A telescopic stand holds a glass column over a laboratory machine. Each of its two posts needs a cap that guides the sliding inner tube and locks it at any height, by hand and without tools.

Datum: the post's upper end. The post is stainless tube, 20 mm outside and 16 mm inside, with a 4.5 mm hole in its front wall 5 mm below the end. The inner tube is 15 mm outside, so it rattles in the post unless something centres it. An M4 thumb screw, 16 mm long, is to pass through the post's hole and bear on the inner tube.

When the stand is pushed home, a head 24 mm across comes to rest on top of the cap. With the column hung close to one side, that post carries about 60 N downward. The cap gets wet and is wiped clean. 80 a year.

Everything about this piece is concentric except one screw hole, so I turn it from stainless 303, which cuts easily and can be wiped down.

The lower bore is 20.3 mm and slips over the post for 10 mm. Above it a lip 3 mm thick closes in to 15.3 mm. That holds the inner tube to 0.3 mm of play in the cap. With the cap's own 0.3 mm on the post it makes 0.6 mm while the screw is slack, where the post alone would allow 1 mm. The lip's top is also the seat for the head.

The outside is 28 mm. This leaves 3.85 mm of wall, or five turns of M4 thread. The screw goes on through the post's hole, so it locks the cap to the post as well as the tube.

Tightened by hand to about 0.5 N·m, an M4 screw presses with some 600 N. At a friction of 0.15 on both sides of the tube that holds about 180 N against the 60 N load; a trial should confirm it.

CAD program (CadQuery, mm):

```python
"""Post collar. Caps the post. Its lip guides the extension, which has 1 mm of room in the tube, and its thumb screw passes through the post's wall and locks it.
The origin is on the axis at the height of the thumb screw, 5 mm below the post's upper end; POST_TOP is the cap's top, 3 mm above that end."""

import cadquery as cq

POST_D = 20
POST_TOP = 1036
POST_COLLAR_D, POST_COLLAR_H, COLLAR_LIP, COLLAR_PLAY = 28, 13, 3, 0.3
THUMB_Z = POST_TOP - (POST_COLLAR_H + COLLAR_LIP) / 2
EXTENSION_D = 15
LEAD_IN = 0.5

inside, lip, outside = (POST_D + COLLAR_PLAY) / 2, (EXTENSION_D + COLLAR_PLAY) / 2, POST_COLLAR_D / 2
low, top = POST_TOP - POST_COLLAR_H - THUMB_Z, POST_TOP - THUMB_Z

collar = (
    cq.Workplane("XZ")
    .polyline([(inside, low + LEAD_IN), (inside + LEAD_IN, low), (outside, low), (outside, top - 0.5), (outside - 0.5, top), (lip + LEAD_IN, top), (lip, top - LEAD_IN),
               (lip, top - COLLAR_LIP), (inside, top - COLLAR_LIP)])
    .close()
    .revolve(360, (0, 0, 0), (0, 1, 0))
    .cut(cq.Workplane("XZ").circle(4 / 2).extrude(outside))
)

result = collar
```
